This part slides in a valve body and connects or closes its oil ports. Positions are from its middle at rest.

- Honed bore, 12 across, between shoulders at ±22.75.
- Galleries: P at 0 and A and B at ±8.75, each 4.5 wide; T at ±18, each 5.2 wide.
- At rest every port is closed. A 2 mm move opens P to one side and the other side to T, at least 33 mm² each.
- A three-armed washer with a 6.2 hole, 1 thick, rests on each shoulder under a spring with a 7.2 bore. Oil passes between the arms. The washers hold the part centred. One lifts with it; the other must stay guided.
- A push pin meets the end at 27.25.
- Up to 160 bar and 30 L/min. A closed edge may leak 40 ml/min in 32 cSt oil.
- The magnet is weak, so closing forces from the flow must be kept down.
- Oil must reach both spring rooms.
- 20,000 a year, fitted either way round.

Leakage rules the fit. With 0.008 mm of play, an edge that lies to one side leaks about 35 ml/min, so each spool is ground to match its own bore. It is turned from 100Cr6 and hardened through, so that the metering edges stay sharp.

Each land is 6.5 wide over a 4.5 gallery, which gives 1 mm of overlap at each edge. After 2 mm of travel the edge is open by 1 mm, or π × 12 × 1 = 38 mm². Six grooves, 0.5 wide and 0.2 deep, even out the pressure round each land and leave 0.3 mm of land at each edge.

Between the lands the waist is 7.5 across. Beyond them a 30° ramp throws the returning jet on into the tank gallery and offsets its closing force. The end rims are 11.2 across: they pilot the spool into the bore, bear on the washers and let oil past. The 5.5 stems are 4.5 long, so one still passes through its washer after the 2 mm move. Both halves are alike.

The model, in OpenSCAD:

```openscad
// Spool. Two lands carry it; the rims at its ends pilot it into the bore, bear the washers and let oil pass to the spring rooms.

$fn = 96;

BORE_D = 12;
GALLERY_W = 4.5;
GALLERY_PITCH = 8.75;
SEAT = 22.75;
OVERLAP = 1;
SPOOL_PLAY = 0.008;
SPOOL_D = BORE_D - SPOOL_PLAY;
WAIST_D = 7.5;
WAIST_R = 1.5;
STEM_D = 5.5;
STEM_L = 4.5;
STEM_EDGE = 0.3;
LAND_FROM = GALLERY_PITCH - (GALLERY_W / 2 + OVERLAP);
LAND_TO = GALLERY_PITCH + (GALLERY_W / 2 + OVERLAP);
// the ramp throws the returning jet on into the tank gallery, which offsets the closing flow force
RAMP_Z = 16.5;
RAMP_ANGLE = 30;
RIM_D = 11.2;
GROOVE_W = 0.5;
GROOVE_DEEP = 0.2;
GROOVE_PITCH = 1.08;  // leaves 0.3 of land at each metering edge
GROOVES = [for (k = [0:5]) GALLERY_PITCH + (k - 2.5) * GROOVE_PITCH];  // even out the pressure: one lies in each overlap at rest, three when shifted

function unit(v) = v / norm(v);

// The arc of radius r that rounds corner b between its neighbours a and c.
function arc(a, b, c, r) =
    let (u = unit(a - b), v = unit(c - b),
         h = acos(u * v) / 2,
         centre = b + unit(u + v) * r / sin(h),
         start = b + u * r / tan(h) - centre,
         from = atan2(start[1], start[0]),
         turn = sign(u[1] * v[0] - u[0] * v[1]),
         sweep = 180 - 2 * h,
         n = ceil($fn * sweep / 360))
    [for (i = [0:n]) let (t = from + turn * sweep * i / n) centre + r * [cos(t), sin(t)]];

// A flat outline from [x, y, corner radius] points.
module rounded(corners) {
    n = len(corners);
    xy = [for (c = corners) [c[0], c[1]]];
    polygon([for (i = [0:n - 1])
        each corners[i][2] > 0
            ? arc(xy[(i + n - 1) % n], xy[i], xy[(i + 1) % n], corners[i][2])
            : [xy[i]]]);
}

waist = WAIST_D / 2;
land = SPOOL_D / 2;
rim = RIM_D / 2;
stem = STEM_D / 2;
tip = SEAT + STEM_L;
half = [
    [0, 0, 0], [waist, 0, 0],
    [waist, LAND_FROM, WAIST_R], [land, LAND_FROM, 0],
    [land, LAND_TO, 0], [waist, LAND_TO, WAIST_R],
    [waist, RAMP_Z, WAIST_R], [rim, RAMP_Z + (rim - waist) / tan(RAMP_ANGLE), 0],
    [rim, SEAT - STEM_EDGE, 0], [rim - STEM_EDGE, SEAT, 0],
    [stem, SEAT, STEM_EDGE], [stem, tip - STEM_EDGE, 0],
    [stem - STEM_EDGE, tip, 0], [0, tip, 0]
];

module half_profile() {
    difference() {
        rounded(half);
        for (z = GROOVES)
            translate([land, z])
                square([2 * GROOVE_DEEP, GROOVE_W], center = true);
    }
}

module spool() {
    rotate_extrude()
        union() {
            half_profile();
            mirror([0, 1]) half_profile();
        }
}

spool();
```
